Children fix armour beams to the front wall of a toy tank with this connector, and pull it out again by hand. Datum: the plane midway between wall and beam, which each stand 0.1 mm back from it.

- On one side, a brick 7.8 mm thick with a 4.9 mm round hole, recessed 6.2 × 0.8 mm at both faces. The connector must snap in here and come out with a firm pull.
- On the other side, a beam 7.8 mm thick with a cross hole for standard axles: 4.7 mm over the tips, 1.8 mm arms. The hole itself grips two tips.
- One of the five joins two beams, and a hand should be able to swing one against friction.
- It must not slip through the hole.
- Five per vehicle, 500,000 a year.

Two different holes call for two different ends. I mould both in one acetal piece, since acetal can spring many times without losing its snap.

The round end is 4.8 mm across with a 3.1 mm bore, which leaves 0.85 mm walls. A 1.4 mm slot, 6.4 mm deep, splits it into two prongs. Their lips are 5.2 mm across, so each springs in by 0.15 mm to pass the 4.9 mm hole and opens in the far recess. The lips are ramped both ways, at 30 degrees on the way out, so a child's pull releases them.

Two narrow ribs, 4.94 mm across, rub in the hole and give the friction for swinging. A 6 mm collar, 0.8 mm thick, fills the near recess and stops the pin.

The other end is a plain cross, 7.9 mm long with a chamfered tip. A flat on the collar takes the gate, so its mark can't rub in the recess.

CAD program (FreeCAD, mm):

```python
"""Axle pin."""

import math
import FreeCAD as App
import Part
from FreeCAD import Vector

UNIT = 8
GAP = 0.1  # each piece stands this far inside its place on the grid
HOLE_D = 4.9
RECESS = 0.8
AXLE_D = 4.7
AXLE_ARM = 1.8
AXLE_CORNER = 0.4
PIN_D, PIN_BORE, PIN_SLOT = 4.8, 3.1, 1.4
COLLAR_D, LIP_D, LIP_W, LIP_RAMP, RIB_D = 6, 5.2, 3.2, 30, 4.94
PRONG_L = 6.4
LEAD_IN = 0.3

ORIGIN, X_AXIS = Vector(0, 0, 0), Vector(1, 0, 0)


def cross(wide, arm):
    """The axle's section on the YZ plane, with round tips and filleted inner corners."""
    half = arm / 2
    reach = math.sqrt((wide / 2) ** 2 - half ** 2)
    bend = half + AXLE_CORNER
    middle = bend - AXLE_CORNER / math.sqrt(2)
    quarter = [
        Part.Arc(Vector(0, reach, -half), Vector(0, wide / 2, 0), Vector(0, reach, half)).toShape(),
        Part.LineSegment(Vector(0, reach, half), Vector(0, bend, half)).toShape(),
        Part.Arc(Vector(0, bend, half), Vector(0, middle, middle), Vector(0, half, bend)).toShape(),
        Part.LineSegment(Vector(0, half, bend), Vector(0, half, reach)).toShape(),
    ]
    edges = [e.rotated(ORIGIN, X_AXIS, turn) for turn in (0, 90, 180, 270) for e in quarter]
    return Part.Face(Part.Wire(edges))


def turned(points):
    """A solid of revolution about the x axis, from (x, radius) points."""
    corners = [Vector(x, 0, r) for x, r in points]
    return Part.Face(Part.makePolygon(corners + corners[:1])).revolve(ORIGIN, X_AXIS, 360)


def pin_half(length):
    """One end of a pin, from the collar's face on the datum (x = 0) along +x, into the round hole: friction ribs, and two lips that are ramped both ways, for a child's pull."""
    seat, tip, run = length - GAP - RECESS, length - 2 * GAP, 1 / math.tan(math.radians(LIP_RAMP))
    crest = seat + run * (LIP_D - HOLE_D) / 2

    lips = turned([(seat - run * 2 * GAP, HOLE_D / 2 - 2 * GAP), (crest, LIP_D / 2), (crest + GAP / 2, LIP_D / 2),
                   (tip, PIN_D / 2 - GAP), (tip, HOLE_D / 2 - 2 * GAP)])
    lips = lips.common(Part.makeBox(2 * length, 2 * LIP_D, LIP_W, Vector(-length, -LIP_D, -LIP_W / 2)))

    shank = turned([(RECESS, 0), (tip, 0), (tip, PIN_D / 2 - GAP), (tip - GAP, PIN_D / 2), (RECESS, PIN_D / 2)])

    rib_l = seat + GAP - RECESS
    ribs = Part.makeCylinder(RIB_D / 2, rib_l, Vector(RECESS, 0, 0), X_AXIS)
    ribs = ribs.common(Part.makeBox(rib_l, LIP_D, 0.8, Vector(RECESS, -LIP_D / 2, -0.4)))

    # a flat on the collar takes the gate
    flat = LIP_D / 2
    half = math.sqrt((COLLAR_D / 2) ** 2 - flat ** 2)
    start, end = Vector(0, flat, half), Vector(0, flat, -half)
    rim = Part.Arc(start, Vector(0, -COLLAR_D / 2, 0), end).toShape()
    chord = Part.LineSegment(end, start).toShape()
    collar = Part.Face(Part.Wire([rim, chord])).extrude(Vector(RECESS, 0, 0))

    bore = Part.makeCylinder(PIN_BORE / 2, length, ORIGIN, X_AXIS)
    return shank.fuse([collar, lips, ribs]).cut(bore)


def prong_slot(tip, deep):
    """The slot that lets the lips spring in."""
    r = PIN_SLOT / 2
    x = tip - 2 * GAP - deep
    z = -COLLAR_D
    a, b = Vector(x + r, r, z), Vector(x + r, -r, z)
    c, d = Vector(tip, -r, z), Vector(tip, r, z)
    outline = Part.Wire([
        Part.Arc(a, Vector(x, 0, z), b).toShape(),
        Part.LineSegment(b, c).toShape(),
        Part.LineSegment(c, d).toShape(),
        Part.LineSegment(d, a).toShape(),
    ])
    return Part.Face(outline).extrude(Vector(0, 0, 2 * COLLAR_D))


def axle(length):
    """A cross axle from the datum along -x, with a lead-in at its free end."""
    end = GAP - length
    blank = Part.makeCylinder(AXLE_D / 2 + GAP, length, Vector(end, 0, 0), X_AXIS)
    rim = [e for e in blank.Edges if abs(e.CenterOfMass.x - end) < 0.001]
    blank = blank.makeChamfer(LEAD_IN + 2 * GAP, rim)
    blank = blank.rotated(ORIGIN, X_AXIS, 45)  # the seam lies between the arms
    return cross(AXLE_D, AXLE_ARM).extrude(Vector(-length, 0, 0)).common(blank)


pin_end, axle_end, slot = pin_half(UNIT), axle(UNIT), prong_slot(UNIT, PRONG_L)

result = pin_end.cut(slot).fuse(axle_end).removeSplitter()
Part.show(result)
```
